- Joins the left hip link to the pelvis chassis, and lets the leg swing 20° out and 10° in.
- Datum: the pivot's axis, running fore and aft, at the middle of the clevis.
- Chassis: clevis gap 38 mm; core wall 35 mm inboard of the axis, flat over the middle 25 mm between 6.5 mm corner radii, which must also end the swing.
- Pivot: 12 mm pin in two bushes, 14 mm outside and 12 mm long, each with a 1 mm flange 20 mm across.
- Lock screw 24 mm outboard, entering from the rear: M12 thread 11 mm long, 9.8 mm collar 6 mm long, 7.95 mm nose.
- Hip elbow: groove 40.1 mm high, open to the rear, its floor 4 mm behind the datum. It starts 60 mm outboard at the middle setting, with four M6 screws at 72 and 97 mm, 10 mm above and below.
- The elbow must shift 25 mm either way in 12.5 mm steps.
- Load: 100 N m about the pivot, locked or at a stop; 105 N m about the left-to-right axis, from the hip's drive; 40 N m about the vertical, from the leg's rotation joint.
- Two a year, indoors.

The block is a pivot, a stop and a width adjuster in one, so I mill it from 7075-T6. The knuckle is 35.8 mm wide; with two 1 mm flanges it leaves 0.2 mm of play in the gap.

The tongue is 13.9 mm thick and 40 mm high and fills the elbow's groove. Seven pairs of 6.6 mm holes at 12.5 mm pitch give five settings. At a pair of holes, 100 N m bends it with about 36 MPa, and the 40 N m about the vertical with 46 MPa. The hip drive's 105 N m twists it with 51 MPa of shear, which can rise fourfold at a hole's edge, to about 205 MPa; 7075-T6 yields near 500 MPa. The full-width neck ends at 34 mm, because the elbow comes in to 35 mm at the narrowest setting.

No separate stops are needed. A 24 mm wide heel has two flats, 35 mm from the axis and set at the two end angles, which land on the core wall. Each touches from 8 to 20 mm off the axis: 100 / 0.014 = 7.1 kN on 288 mm², or 25 MPa.

The lock hole steps from M12 down to 8 mm, so the collar has a seat and the last 7 mm guide the nose.

CAD program (CadQuery, mm):

```python
"""Left abduction block."""

import math
import cadquery as cq

ABDUCTION_X = 65
ABDUCTION_RANGE = (-10, 20)
PITCH = {12: 1.75}
CLEARANCE = {6: 6.6}
LEAD_IN = 0.5
HIP_PIN_BUSH = 14
KNUCKLE_W = 35.8
LOCK_THREAD = (12, 11)
LOCK_COLLAR = (9.8, 6)
LOCK_HOLE = 8
LOCK_GUIDE = 7
LINK_W = 36
LINK_H = 62
TENON_H = 40
ABDUCTION_KNUCKLE_R, ABDUCTION_LOCK_R, NECK_L, WIDTH_TONGUE_L, WIDTH_TONGUE_T = 22, 24, 34, 131, 14
HEEL_W, HEEL_FLAT = 24, (8, 20)  # the abduction block's two stop faces
WIDTH_STEP, WIDTH_HOLES, WIDTH_SCREW_X, WIDTH_SCREW_Z = 12.5, 7, (137, 162), 10
CHASSIS_CORE = 60
NECK_FILLET = 10


def polar(r, angle):
    return r * math.cos(math.radians(angle)), r * math.sin(math.radians(angle))


def flat(end, along):
    """A point of the heel's stop face at that end of the range."""
    x, z = CHASSIS_CORE / 2 - ABDUCTION_X, math.copysign(along, end)
    c, s = polar(1, -end)
    return x * c - z * s, x * s + z * c


def tangent(p, s):
    """Where the line from p touches the knuckle."""
    angle = math.atan2(p[1], p[0]) - s * math.acos(ABDUCTION_KNUCKLE_R / math.hypot(*p))
    return polar(ABDUCTION_KNUCKLE_R, math.degrees(angle))


def bore(body, points, d, depth=None):
    """Holes from the +y face; points are (z, x)."""
    face = cq.Workplane("ZX", origin=(0, KNUCKLE_W / 2, 0))
    return body.copyWorkplane(face).pushPoints(points).hole(d, depth)


def make_left_abduction_block():
    """The row of holes in its tongue sets the hip 25 in or out. At each end of the range a flat of its heel meets the chassis."""
    # knuckle and tongue, with the fillets between them
    h = TENON_H / 2
    reach = ABDUCTION_KNUCKLE_R + NECK_FILLET
    neck_x = math.sqrt(reach**2 - (h + NECK_FILLET) ** 2)
    touch_x = neck_x * ABDUCTION_KNUCKLE_R / reach
    touch_z = (h + NECK_FILLET) * ABDUCTION_KNUCKLE_R / reach
    block = (
        cq.Workplane("XZ")
        .moveTo(neck_x, -h)
        .lineTo(WIDTH_TONGUE_L, -h)
        .lineTo(WIDTH_TONGUE_L, h)
        .lineTo(neck_x, h)
        .tangentArcPoint((touch_x, touch_z), relative=False)
        .threePointArc((-ABDUCTION_KNUCKLE_R, 0), (touch_x, -touch_z))
        .tangentArcPoint((neck_x, -h), relative=False)
        .close()
        .extrude(KNUCKLE_W / 2, both=True)
        .edges("|Y and >X")
        .fillet(6)
    )

    # heel
    low, high = ([flat(end, along) for along in HEEL_FLAT] for end in ABDUCTION_RANGE)
    heel = (
        cq.Workplane("XZ")
        .polyline([tangent(high[1], 1), *high[::-1], *low, tangent(low[1], -1)])
        .close()
        .extrude(HEEL_W / 2, both=True)
    )
    block = block.union(heel)

    # the tongue keeps only the +y side
    tongue_y = LINK_W / 2 - WIDTH_TONGUE_T
    relief = (
        cq.Workplane("XY")
        .box(WIDTH_TONGUE_L, tongue_y + KNUCKLE_W / 2, 2 * LINK_H, centered=(False, False, True))
        .translate((NECK_L, -KNUCKLE_W / 2, 0))
    )
    block = block.cut(relief)

    # fitted bore with a lead-in at each end
    for plane, y in (("ZX", KNUCKLE_W / 2), ("XZ", -KNUCKLE_W / 2)):
        block = (
            block.copyWorkplane(cq.Workplane(plane, origin=(0, y, 0)))
            .pushPoints([(0, 0)])
            .cskHole(HIP_PIN_BUSH, HIP_PIN_BUSH + 2 * LEAD_IN, 90)
        )

    # the lock screw's thread, the seat of its collar, and the guide of its nose
    lock = [(0, ABDUCTION_LOCK_R)]
    d = LOCK_THREAD[0]
    block = bore(block, lock, d, KNUCKLE_W - LOCK_GUIDE - LOCK_COLLAR[1] / 2)
    block = bore(block, lock, d - PITCH[d], KNUCKLE_W - LOCK_GUIDE)
    block = bore(block, lock, LOCK_HOLE)

    row = [
        (s * WIDTH_SCREW_Z, WIDTH_SCREW_X[0] - ABDUCTION_X + (k - 2) * WIDTH_STEP)
        for k in range(WIDTH_HOLES)
        for s in (1, -1)
    ]
    return bore(block, row, CLEARANCE[6], WIDTH_TONGUE_T)


result = make_left_abduction_block()
```
